- Job: side plate of a robot's hand. A pair stands 50.8 mm apart and swings about the wrist.
- Datum: the wrist axis; x down the hand, y to the rear.
- On the right, the plate is driven by a 24 mm servo horn with screw pilots at (0, ±8.4). The head of the horn's own screw, 5 mm across, stands 1.3 mm above its face.
- On the left, it turns on a 6.0 mm nylon journal.
- Between the plates: a cross plate 3.2 mm thick, whose tab, 9.5 mm long in x, passes through at (35, 6.2); and two hex spacers, 6.35 mm across flats with 4-40 threads, at (26.6, 11.0) and (43.4, 11.0).
- Load: 0.19 N m held at the wrist; 0.54 N m if the servo stalls.
- Indoors, unlubricated. Needed: 1,000 a year.

A single 6.3 mm hole at the wrist does two jobs: on the right it clears the horn's screw head, on the left it runs on the 6.0 mm journal. With the two 2.4 mm screw holes beside it, one plate fits either side.

I rout it from 3.2 mm polycarbonate, which runs dry on nylon at these small loads; a laser would char the edges of polycarbonate this thick. The wrist end is a 24 mm round that backs the whole horn. From there straight edges, tangent to the round, narrow to a tail 12.8 mm wide that ends at x = 47. The tail lies to the rear because tab and spacers do.

The tab's slot is 9.9 × 3.6 mm, 0.2 mm clear on each side, so the tab locates the cross plate while the spacers' screws hold the pair together. A 1 mm cutter finishes the slot: the 0.5 mm radii that it leaves take 0.21 mm off each corner's diagonal, where the tab has 0.28 mm to spare. Around slot and holes about 2 mm of material remains.

The model, in CadQuery:

```python
"""Hand plate."""

import math
import cadquery as cq

T = 3.2  # 1/8 inch polycarbonate
CLEAR = 3.1  # clearance hole for 4-40
HEX = 6.35  # spacers, across flats
TAPPING_CLEAR = 2.4
TAB_PLAY = 0.4
HORN_R = 8.4
HORN_HOLE = 6.3  # gives way to the horn's screw, and runs on a pivot
ARM_W = 24.0
HAND_L, HAND_NECK, HAND_FRONT, HAND_REAR = 47.0, 26.0, 2.0, 14.8
CROSS_Y = 4.6
TAB_X, TAB_W, HAND_PITCH = 35.0, 9.5, 16.8
HAND_SPACERS = [(TAB_X + s * HAND_PITCH / 2, CROSS_Y + T + HEX / 2) for s in (-1, 1)]


def polar(radius, degrees):
    return radius * math.cos(math.radians(degrees)), radius * math.sin(math.radians(degrees))


def tangent_point(radius, point, side):
    """Where a line from the point touches a circle about the origin."""
    return polar(radius, math.degrees(math.atan2(point[1], point[0]) + side * math.acos(radius / math.hypot(*point))))


front, rear = (HAND_NECK, HAND_FRONT), (HAND_NECK, HAND_REAR)
front_tangent = tangent_point(ARM_W / 2, front, -1)
rear_tangent = tangent_point(ARM_W / 2, rear, 1)

result = (
    cq.Workplane("XY")
    .moveTo(*front_tangent)
    .lineTo(*front)
    .lineTo(HAND_L, HAND_FRONT)
    .lineTo(HAND_L, HAND_REAR)
    .lineTo(*rear)
    .lineTo(*rear_tangent)
    .threePointArc((-ARM_W / 2, 0), front_tangent)
    .close()
    # Centre hole and two screw holes for a standard horn.
    .pushPoints([(0, 0)])
    .circle(HORN_HOLE / 2)
    .pushPoints([(0, -HORN_R), (0, HORN_R)])
    .circle(TAPPING_CLEAR / 2)
    .pushPoints(HAND_SPACERS)
    .circle(CLEAR / 2)
    .pushPoints([(TAB_X, CROSS_Y + T / 2)])
    .rect(TAB_W + TAB_PLAY, T + TAB_PLAY)
    .extrude(T)
    .edges("|Z and >X")
    .fillet(2)
)
```
